Background: the outgoing conductor of a 63 A switch runs from the lower fixed contact to a screw terminal. Heights are from the terminal screw's axis.
- Contact: a silver tip with a 5 mm head and 2 mm shank, which staking swells to 2.1 mm, 13 mm up, pressed with 23 N.
- Terminal: a steel frame, 9.6 mm wide inside and reaching 5 mm above and below the screw, slides over the conductor from below. The screw presses on the front and the wire on the back, each with 2.5 kN.
- The screw's face lies in one plane with the contact's seat.
- Another conductor ends 24.9 mm up; leave at least 5.5 mm of air.
- The plastic case can hold it by the edges, within 21 mm of width.
- 63 A continuous, 100,000 a year.

Screw and contact share a plane, so a flat blank does the job and needs no bend. I stamp it from 2 mm copper ETP and silver it.

The tongue is 9 mm wide, which leaves 0.3 mm on each side in the frame and gives 18 mm², or 3.5 A/mm². Screw and wire press on opposite faces of it, so the 2.5 kN squeezes the copper and doesn't load the case.

Above the frame, from 6.5 mm up, the strap widens to 15 mm. These shoulders sit in slots of the case and hold it against the contact's push. The tip's hole lies within them, so 25.8 mm² remains beside it. The top narrows to 10 mm and ends 16.1 mm up, 8.8 mm from the next conductor.

CAD program (build123d, mm):

```python
"""Load strap. From the lower fixed contact to terminal 2. Heights are from the case's lower end, 7.5 mm below the terminal screw's axis."""

from build123d import *

STRAP_T = 2
STRAP_W = 10
TONGUE_W = 9
WING_W = 15
TONGUE_END, TONGUE_ROOT = 2.5, 14
SWITCH_Z = 28
TIP_SPAN = 7.5
TIP_EDGE = 3.1
WING_FROM = 5.8
TIP_HOLE = 2.1
CORNER_R = 0.6
CUT = Mode.SUBTRACT


def span(u0, u1, v0, v1, mode=Mode.ADD):
    """A rectangle by its four sides."""
    with Locations(((u0 + u1) / 2, (v0 + v1) / 2)):
        Rectangle(abs(u1 - u0), abs(v1 - v0), mode=mode)


def band(width, v0, v1, at=0, mode=Mode.ADD):
    """An upright rectangle by its width and ends."""
    span(at - width / 2, at + width / 2, v0, v1, mode)


def discs(places, d, mode=Mode.ADD):
    with Locations(*places):
        Circle(d / 2, mode=mode)


def round_corners(piece, thickness):
    """Rounds the corners of a stamped outline."""
    fillet([e for e in piece.edges().filter_by(GeomType.LINE) if abs(e.length - thickness) < 1e-4], CORNER_R)


with BuildPart() as strap:
    with BuildSketch(Plane.XZ):
        band(TONGUE_W, TONGUE_END, TONGUE_ROOT)
        band(WING_W, TONGUE_ROOT, SWITCH_Z - WING_FROM)
        band(STRAP_W, TONGUE_ROOT, SWITCH_Z - TIP_SPAN + TIP_EDGE)
        discs([(0, SWITCH_Z - TIP_SPAN)], TIP_HOLE, CUT)
    extrude(amount=-STRAP_T)
    round_corners(strap, STRAP_T)

result = strap.part
```
